Lid and tool platform in one, this piece closes the top of a duct crawler's box, 110 × 196 outside and 92 × 184 inside, to IP54 and can be taken off for service. From the middle of the joint face, with y to the rear, the walls offer M4 threads at x ±50.5, y 0 and ±70, and one 3 mm dowel standing 5 mm proud at 50.5, 35; on top sits a spray block 64 wide and 150 long with M4 threads at ±26, y 7 and 47, and 3 mm dowels at ±26, y 27, while an M12 × 1.5 cable gland with a 6 mm thread stands at 13, -30. It carries 10 N of payload and the block, whose outlet may be pressed down with 150 N at 32 mm before its front end; 120 a year.

Weight this high makes a crawler tip sooner, so I hollow the deck from below. Two pockets 84 mm wide leave a 5 mm roof and take out about 340 g. The 8 mm rib between them is there for the block's dowels: their holes are 5.5 deep and would break through the roof.

The block is screwed on from below, and an O-ring seat round each of the four holes keeps liquid from following the screws. The gland's thread goes straight into the roof.

For the seal, a recess 1.3 deep takes a 2 mm foam gasket and squeezes it by 35 %. A 1 mm land outside it meets the walls, so tightening cannot crush the foam further. A 2 mm pilot centres the deck, and the single dowel lets it go on one way only. It is milled from 20 mm 6061 plate in two set-ups and anodised.

CAD program (FreeCAD, mm):

```python
"""Deck. Origin: middle of the joint face."""

import FreeCAD as App
import Part
from FreeCAD import Vector

BODY_W, BODY_L = 110, 196
DECK_T, DECK_EDGE_R = 12, 6
END_T = 6
SIDE_T = 9
INNER_W, INNER_L = BODY_W - 2 * SIDE_T, BODY_L - 2 * END_T
LEAD_IN = 0.5
PILOT_PLAY = 0.2  # milled pilots are so much under their openings
SCREW_X = (BODY_W - SIDE_T) / 2
LONG_SCREWS = (-70, 0, 70)  # along the deck
DECK_SCREWS = [(x, y) for x in (-SCREW_X, SCREW_X) for y in LONG_SCREWS]
COUNTERSINK = 8  # for DIN 965 M4
DECK_PILOT_H, DECK_ROOF = 2, 5
GASKET_RECESS = 1.3
GASKET_LAND = 1
GASKET_R = 3
DECK_POCKET_W, DECK_POCKET_R = 84, 8
DECK_POCKETS = [(-32.5, 111), (59.5, 57)]  # middle and length; the rib between them takes the dowels
PILOT_R = 4
DOWEL_D = 3
DOWEL_HOLE = 5.5
DECK_KEY, DECK_KEY_HOLE = (SCREW_X, 35), 3.5  # one dowel in the left wall lets the deck go on one way only
CLEARANCE = {2: 2.4, 3: 3.4, 4: 4.5, 6: 6.6}
O_RING_GLAND = (2.1, 1.15)  # width and depth for a cord of 1.5
NOZZLE_L, HOUSE_L, CAP_L = 62, 80, 8
BLOCK_L = NOZZLE_L + HOUSE_L + CAP_L
HOUSE_FRONT = NOZZLE_L - BLOCK_L / 2
HOUSE_Y = HOUSE_FRONT + HOUSE_L / 2
MOUNT_SCREWS = [(x, HOUSE_Y + y) for x in (-26, 26) for y in (-20, 20)]  # block to deck
MOUNT_DOWELS = [(-26, HOUSE_Y), (26, HOUSE_Y)]
MOUNT_RING_SEAT = 8.2
LEAD_X = 13
LEAD_Y = -30
GLAND_THREAD = 12
UP, DOWN = Vector(0, 0, 1), Vector(0, 0, -1)


def hole(d, depth, mouth_at, way=DOWN):
    return Part.makeCylinder(d / 2, depth, mouth_at, way)


def sink(d, mouth, mouth_at):
    """A 90 degree countersink or lead-in at the mouth of a hole."""
    return Part.makeCone(mouth / 2, d / 2, (mouth - d) / 2, mouth_at, DOWN)


def countersunk(depth, mouth_at):
    return [hole(CLEARANCE[4], depth, mouth_at), sink(CLEARANCE[4], COUNTERSINK, mouth_at)]


def rounded_box(w, l, h, r, y, z):
    """A box with round upright edges, its base centred on (0, y, z)."""
    box = Part.makeBox(w, l, h, Vector(-w / 2, y - l / 2, z))
    upright = [e for e in box.Edges if abs(e.CenterOfMass.z - z - h / 2) < 1e-4]
    return box.makeFillet(r, upright)


deck = Part.makeBox(BODY_W, BODY_L, DECK_T, Vector(-BODY_W / 2, -BODY_L / 2, 0))
deck = deck.makeFillet(
    DECK_EDGE_R,
    [e for e in deck.Edges if abs(e.CenterOfMass.x) < 1e-4 and e.CenterOfMass.z > DECK_T - 1e-4],
)
deck = deck.cut(
    rounded_box(BODY_W - 2 * GASKET_LAND, BODY_L - 2 * GASKET_LAND, GASKET_RECESS, GASKET_R, 0, 0)
)

# the pilot stands on the floor of the gasket recess
pilot = rounded_box(
    INNER_W - PILOT_PLAY, INNER_L - PILOT_PLAY, DECK_PILOT_H + GASKET_RECESS, PILOT_R, 0, -DECK_PILOT_H
)
pilot = pilot.makeChamfer(
    LEAD_IN, [e for e in pilot.Edges if e.CenterOfMass.z < -DECK_PILOT_H + 1e-4]
)
deck = deck.fuse(pilot).removeSplitter()

for y, length in DECK_POCKETS:
    deck = deck.cut(
        rounded_box(DECK_POCKET_W, length, DECK_T, DECK_POCKET_R, y, -DECK_ROOF)
    )

holes = []
for x, y in DECK_SCREWS:
    holes += countersunk(DECK_T, Vector(x, y, DECK_T))
for x, y in MOUNT_SCREWS:
    holes.append(hole(CLEARANCE[4], DECK_ROOF, Vector(x, y, DECK_T)))
    holes.append(hole(MOUNT_RING_SEAT, O_RING_GLAND[1], Vector(x, y, DECK_T)))
for x, y in MOUNT_DOWELS:
    holes.append(hole(DOWEL_D, DOWEL_HOLE, Vector(x, y, DECK_T)))
holes.append(hole(GLAND_THREAD, DECK_ROOF, Vector(LEAD_X, LEAD_Y, DECK_T)))
holes.append(hole(DECK_KEY_HOLE, DOWEL_HOLE, Vector(*DECK_KEY, 0), UP))
for tool in holes:
    deck = deck.cut(tool)

result = deck.removeSplitter()
Part.show(result)
```
